Power leads rise from a motor's top face and must leave sideways through a sealed connector. This part houses them. Its seating plane is z = 0, above a gasket; x runs along the motor and the connector faces -y.

- M4 x 18 screws at x = ±22, y = -13 and 22. They need 5 mm of thread in the motor, whose face is at z = -0.8.
- Leads emerge from a 22 mm window at (-2, -6). An earth screw at (7, 12) stands to z = 3.6.
- The leads need a room of about 24 x 34 x 45 mm for a loop, so that contacts can be fitted outside the mouth.
- Connector insert: 38 mm diameter, 16 mm long, pins 14 mm longer. Its O-ring lies 1.8 to 3.8 mm from the inner end. An M5 set screw locks it 7.5 mm from that end.
- Cable coupling: M48 x 1.5 external thread.
- Top below z = 70; IP65; coolant and chips.
- 3,000 a year.

A hollow with two openings at right angles suits gravity die casting in A356: one core forms the barrel and a slide forms the wiring room. The room is about 27 x 38 mm at its mouth and 47 mm high, with 1.5° of draft. The hood round it tapers too, leaving walls of about 3 to 5.5 mm.

The base is milled flat. Screw heads sit at z = 12, so an 18 mm screw reaches 5.2 mm into the motor.

The barrel's axis is 26 mm up, at the middle of a 52 mm collar. The barrel is 37 mm long and covers the pins' tips by 6.5 mm. Its last 16 mm carry the M48 thread, over a 40 mm mouth that leaves 2.8 mm of wall at the thread relief.

The insert stops on a shoulder in a 38 mm seat. Its O-ring has to travel past the set screw's hole, whose edge could cut it. An undercut of 39 mm diameter with sloped ends keeps the ring off that edge.

CAD program (FreeCAD, mm):

```python
"""Power elbow."""

import FreeCAD as App
import Part
from FreeCAD import Vector
from math import radians, sqrt, tan

SHIELD_STOCK = 1
LEAD_IN = 0.5
CLEAR = {2.5: 2.9, 3: 3.4, 4: 4.5, 5: 5.5}
COUNTERBORE = {4: (8, 4.5), 5: (9.5, 6.5)}
COLLAR_W, COLLAR_H, COLLAR_T, COLLAR_Y = 51, 52, 10.5, -22
HOOD_W0, HOOD_W1, HOOD_TOP, HOOD_Y, HOOD_BLEND = 36, 33, 51, 22.5, 0.8
BASE_T, BASE_Y, BASE_R = 12, 27, 5
ELBOW_SCREWS = [(22, 22), (-22, 22), (-22, -13), (22, -13)]
ROOM_W, ROOM_L, ROOM_H = 27.5, 38, 47
BARREL_Z, BARREL_D, BARREL_L, BARREL_PLAIN = COLLAR_H / 2, 49.5, 37, 18
BARREL_THREAD = 48
BARREL_RELIEF_D = 45.6
BARREL_RELIEF = 3
INSERT_D = 38
INSERT_L = 16
INSERT_AT = 0.5
MOUTH_D = 40
THROAT_D = 25
LOCK_SCREW_AT = 8
LOCK_RELIEF_D, LOCK_RELIEF_W, LOCK_RELIEF_RAMP = 39, 5.2, 1  # the insert's O-ring passes the lock screw's hole without touching its edge
BARREL = App.Placement(Vector(0, COLLAR_Y - COLLAR_T, BARREL_Z), App.Rotation(Vector(1, 0, 0), 90))


def rounded_rectangle(width, length, radius, z):
    """A wire about the z axis, at height z."""
    x, y = width / 2, length / 2
    i, j = x - radius, y - radius
    d = radius * sqrt(0.5)
    return Part.Wire([
        Part.LineSegment(Vector(-i, -y, z), Vector(i, -y, z)).toShape(),
        Part.Arc(Vector(i, -y, z), Vector(i + d, -j - d, z), Vector(x, -j, z)).toShape(),
        Part.LineSegment(Vector(x, -j, z), Vector(x, j, z)).toShape(),
        Part.Arc(Vector(x, j, z), Vector(i + d, j + d, z), Vector(i, y, z)).toShape(),
        Part.LineSegment(Vector(i, y, z), Vector(-i, y, z)).toShape(),
        Part.Arc(Vector(-i, y, z), Vector(-i - d, j + d, z), Vector(-x, j, z)).toShape(),
        Part.LineSegment(Vector(-x, j, z), Vector(-x, -j, z)).toShape(),
        Part.Arc(Vector(-x, -j, z), Vector(-i - d, -j - d, z), Vector(-i, -y, z)).toShape(),
    ])


def half_section(corners):
    """A section to revolve about z, through corners (r, z)."""
    points = [Vector(r, 0, z) for r, z in corners]
    return Part.Face(Part.makePolygon(points + points[:1]))


def elbow_room():
    """The wiring room, open below; the leads' slack lies in it."""
    inset = (ROOM_H + 3) * tan(radians(1.5))
    return Part.makeLoft([rounded_rectangle(ROOM_W, ROOM_L, 4, -3),
                          rounded_rectangle(ROOM_W - 2 * inset, ROOM_L - 2 * inset, 4 - inset, ROOM_H)], True, True)


def elbow_core():
    """The barrel's bore as it is cast."""
    s = SHIELD_STOCK
    core = half_section([(0, BARREL_L + s), (MOUTH_D / 2 - 1.2 * s, BARREL_L + s), (INSERT_D / 2 - 1.6 * s, INSERT_AT + s), (THROAT_D / 2, INSERT_AT + s),
                         (THROAT_D / 2 - 0.7, -COLLAR_T - 8), (0, -COLLAR_T - 8)]).revolve(Vector(0, 0, 0), Vector(0, 0, 1), 360)
    return core.transformed(BARREL.toMatrix())


def lock_relief():
    """Corners (r, z) of the undercut in the insert's seat, from the mouth inward."""
    outer, inner = LOCK_SCREW_AT + LOCK_RELIEF_W / 2, LOCK_SCREW_AT - LOCK_RELIEF_W / 2
    return [(INSERT_D / 2, outer + LOCK_RELIEF_RAMP), (LOCK_RELIEF_D / 2, outer), (LOCK_RELIEF_D / 2, inner), (INSERT_D / 2, inner - LOCK_RELIEF_RAMP)]


machined = True

s = SHIELD_STOCK


def across(y, width, low, high, radius):
    """A wire across the part at y, its upper corners rounded."""
    x = width / 2
    i, j = x - radius, high - radius
    d = radius * sqrt(0.5)
    return Part.Wire([
        Part.LineSegment(Vector(-x, y, low), Vector(x, y, low)).toShape(),
        Part.LineSegment(Vector(x, y, low), Vector(x, y, j)).toShape(),
        Part.Arc(Vector(x, y, j), Vector(i + d, y, j + d), Vector(i, y, high)).toShape(),
        Part.LineSegment(Vector(i, y, high), Vector(-i, y, high)).toShape(),
        Part.Arc(Vector(-i, y, high), Vector(-i - d, y, j + d), Vector(-x, y, j)).toShape(),
        Part.LineSegment(Vector(-x, y, j), Vector(-x, y, low)).toShape(),
    ])


# Square collar, hood and base all lean away from the collar's back
collar = Part.makeLoft([across(COLLAR_Y, COLLAR_W, -2 * s, COLLAR_H, 1),
                        across(COLLAR_Y - COLLAR_T, COLLAR_W - 0.5, 0.25 - 2 * s, COLLAR_H - 0.25, 1)], True)
hood = Part.makeLoft([across(COLLAR_Y, HOOD_W0, 0, HOOD_TOP + 0.3, 1),
                      across(HOOD_Y, HOOD_W1, 1, HOOD_TOP - 0.6, 1)], True)
elbow = collar.fuse(hood)
ends = [e for e in elbow.Edges
        if e.CenterOfMass.z > BASE_T and any(abs(e.CenterOfMass.y - y) < 1e-4 for y in (COLLAR_Y - COLLAR_T, HOOD_Y))]
elbow = elbow.makeFillet(HOOD_BLEND, ends)

base = Part.makeLoft([across(COLLAR_Y, COLLAR_W + 2, -2 * s, BASE_T + 1.5, 1),
                      across(BASE_Y, COLLAR_W, -s, BASE_T + 0.5, 1)], True)
plan = Part.Face(rounded_rectangle(COLLAR_W + 2.5, 2 * COLLAR_W, BASE_R, -3))
plan.translate(Vector(0, BASE_Y - COLLAR_W, 0))
base = base.common(plan.extrude(Vector(0, 0, 2 * BASE_T)))
elbow = elbow.fuse(base)

barrel = Part.makeCone(BARREL_D / 2 + 0.45, BARREL_THREAD / 2 + 0.5, BARREL_L + s)
elbow = elbow.fuse(barrel.transformed(BARREL.toMatrix()))
elbow = elbow.cut(elbow_room()).cut(elbow_core())

if machined:
    thread = BARREL_THREAD / 2
    turning = half_section([(BARREL_D / 2, 0.5), (BARREL_D / 2, BARREL_PLAIN), (BARREL_RELIEF_D / 2, BARREL_PLAIN), (BARREL_RELIEF_D / 2, BARREL_PLAIN + BARREL_RELIEF),
                            (thread, BARREL_PLAIN + BARREL_RELIEF), (thread, BARREL_L - 1), (thread - 1, BARREL_L), (MOUTH_D / 2 + LEAD_IN, BARREL_L),
                            (MOUTH_D / 2, BARREL_L - LEAD_IN), (MOUTH_D / 2, INSERT_AT + INSERT_L + 1), (INSERT_D / 2, INSERT_AT + INSERT_L), *lock_relief(),
                            (INSERT_D / 2, INSERT_AT), (0, INSERT_AT), (0, 2 * BARREL_L), (BARREL_D, 2 * BARREL_L), (BARREL_D, 0.5)])
    turning = turning.revolve(Vector(0, 0, 0), Vector(0, 0, 1), 360)
    elbow = elbow.cut(turning.transformed(BARREL.toMatrix()))
    elbow = elbow.cut(Part.makeBox(2 * COLLAR_W, 2 * COLLAR_W, 3, Vector(-COLLAR_W, -COLLAR_W, -3)))
    for x, y in ELBOW_SCREWS:
        elbow = elbow.cut(Part.makeCylinder(COUNTERBORE[4][0] / 2, COLLAR_H, Vector(x, y, BASE_T)))
        elbow = elbow.cut(Part.makeCylinder(CLEAR[4] / 2, 2 * BASE_T, Vector(x, y, -1)))
    lock_screw = BARREL.multVec(Vector(0, 0, LOCK_SCREW_AT))
    elbow = elbow.cut(Part.makeCylinder(5 / 2, BARREL_D, lock_screw))

result = elbow
Part.show(result)
```
